A bench sampler needs a base that carries its vial tray and joins two square bars into one stiff frame, 250 times a year. Measured from the middle of its footprint, 5 mm above the bench, with y to the rear: the bars are 38.1 mm wide, centred at x = ±144.25, with tops at z = 40.1, and run from y = -173 out past the rear to 283; each has M5 screws coming up at y = -150, 0 and 150, and the left one takes 4 mm dowels at y = ±143. The tray, 302 x 352 mm about x = 23, y = 2, stands at z = 52 over two 6 mm pins at x = -73 and 119, y = 79, and brings 110 N including the needle's thrust, with drips of dilute acid; other parts begin behind y = 204.

The tray wants a broad flat top and the bars want seats 11.9 mm below it, so the shape is a shallow upturned box. Milled from solid it would waste most of an 18 kg block. I cast it in A356 in sand, 352 x 370 mm, with 8 mm walls and 1.2° of draft, and powder-coat it against the drips.

Two ribs, 22 mm deep, run lengthwise under the deck at x = ±45, where the span between the bars is unsupported. Six round pads meet the bars. They are milled in the same set-up as the rim and the two 40 mm notches that let the bars out at the rear, so seats and rim agree.

The M5 threads are 8.3 mm deep. Their drill points stop about 1.2 mm under the top, which therefore stays closed above the screws. The dowels and tray pins are pressed in; the pins go through the 8 mm deck.

The part in CadQuery (millimetres):

```python
"""Base."""

import math
import cadquery as cq

BOTH = (-1, 1)
PITCH = {3: 0.5, 4: 0.7, 5: 0.8}  # ISO metric coarse
DRILL_POINT, LEAD_IN = 140, 0.4
PIN_GRIP = 0.03
DOWEL_D = 4
DOWEL_HOLE = 6.5
BASE_W, BASE_L, BASE_H, BASE_Y, BASE_Z = 352, 370, 52, -312, 5
BASE_CORNER, BASE_EDGE = 6, 4
BASE_DRAFT = 1.2
BASE_WALL, BASE_FILLET, BASE_RIB, BASE_RIB_DEPTH, BASE_RIB_X, BASE_PAD = 8, 4, 5, 22, 45, 22
BASE_PAD_Y = (-150, 0, 150)
BASE_DOWEL_Y = 143  # in the outer pads of the left bar
BAR = 38.1
BAR_Z = 7
BAR_NOTCH = 40
LEG_T = 12.7
TRAY_X = 23
PIN_X = 96
PIN_Y = -233
PIN_D = 6
LEG_X = BASE_W / 2
BAR_X = LEG_X - LEG_T - BAR / 2
BAR_TOP = BAR_Z + BAR


def hole(d, depth, point=False, lead=False):
    """The cutter of a hole down from the origin, with a lead-in or the drill's point."""
    r = d / 2
    mouth = [(r + LEAD_IN, 0), (r, -LEAD_IN)] if lead else [(r, 0)]
    tip = r / math.tan(math.radians(DRILL_POINT / 2)) if point else 0
    outline = [(0, 0), *mouth, (r, -depth), (0, -depth - tip)]
    return cq.Workplane("XZ").polyline(outline).close().revolve(360, (0, 0), (0, 1)).val()


def drill(body, plane, points, cutter):
    """Cut the same hole at each point of the plane."""
    places = body.copyWorkplane(cq.Workplane(plane)).pushPoints(points)
    return places.cutEach(lambda loc: cutter.moved(loc), True)


def rounded_block(w, l, h, corner, edge, draft):
    """A drafted block on z = 0 with round corners and a round top edge."""
    outline = cq.Sketch().rect(w, l).vertices().fillet(corner)
    block = cq.Workplane("XY").placeSketch(outline).extrude(h, taper=draft)
    return block.faces(">Z").edges().fillet(edge)


def base_casting():
    """The base as cast."""
    deck = BASE_H - BASE_WALL
    outside = rounded_block(BASE_W, BASE_L, BASE_H, BASE_CORNER, BASE_EDGE, BASE_DRAFT)
    inside = rounded_block(BASE_W - 2 * BASE_WALL, BASE_L - 2 * BASE_WALL, deck, BASE_CORNER, BASE_FILLET, BASE_DRAFT)
    base = outside.cut(inside)
    pad, root = deck - BAR_TOP + BASE_Z, BASE_FILLET - 1

    half = [(BASE_RIB + root, 1), (BASE_RIB + root, 0), (BASE_RIB / 2 + 0.8, 0), (BASE_RIB / 2, -BASE_RIB_DEPTH)]
    points = half + [(-u, v) for u, v in reversed(half)]
    rib = (
        cq.Sketch()
        .polygon(points + points[:1])
        .vertices(cq.selectors.BoxSelector((-BASE_RIB, -1, -1), (BASE_RIB, 0.5, 1)))
        .fillet(root)
        .reset()
        .vertices("<Y")
        .fillet(1.5)
        .reset()
    )
    for s in BOTH:
        start = (s * BASE_RIB_X, BASE_L / 2 - BASE_WALL / 2, deck)
        base = base.union(cq.Workplane("XZ", origin=start).placeSketch(rib).extrude(BASE_L - BASE_WALL))

    foot = BASE_PAD / 2 + 2
    points = [(0, -pad), (0, 1), (foot + 4, 1), (foot + 4, 0), (foot, 0), (foot - pad / 2, -pad)]
    section = (
        cq.Sketch()
        .polygon(points + points[:1])
        .vertices(cq.selectors.NearestToPointSelector((foot, 0, 0)))
        .fillet(root)
        .reset()
    )
    boss = cq.Workplane("XZ").placeSketch(section).revolve(360, (0, 0), (0, 1))
    for s in BOTH:
        for y in BASE_PAD_Y:
            base = base.union(boss.translate((s * BAR_X, y, deck)))
    return base


seat = BAR_TOP - BASE_Z
notches = (
    cq.Workplane("XY")
    .pushPoints([(s * BAR_X, BASE_L / 2) for s in BOTH])
    .rect(BAR_NOTCH, 4 * BASE_WALL)
    .extrude(seat)
)
base = base_casting().cut(notches)

# A blind thread in each pad, and its core hole two pitches deeper
pads = cq.Plane(origin=(0, 0, seat), xDir=(1, 0, 0), normal=(0, 0, -1))
threads = [(s * BAR_X, y) for s in BOTH for y in BASE_PAD_Y]
base = drill(base, pads, threads, hole(5, 8.3))
base = drill(base, pads, threads, hole(5 - PITCH[5], 8.3 + 2 * PITCH[5], point=True))

dowels = [(-BAR_X, s * BASE_DOWEL_Y) for s in BOTH]
base = drill(base, pads, dowels, hole(DOWEL_D - PIN_GRIP, DOWEL_HOLE, point=True, lead=True))

top = cq.Plane(origin=(0, 0, BASE_H), xDir=(1, 0, 0), normal=(0, 0, 1))
pins = [(TRAY_X + s * PIN_X, PIN_Y - BASE_Y) for s in BOTH]
base = drill(base, top, pins, hole(PIN_D - PIN_GRIP, BASE_WALL, lead=True))

result = base
```
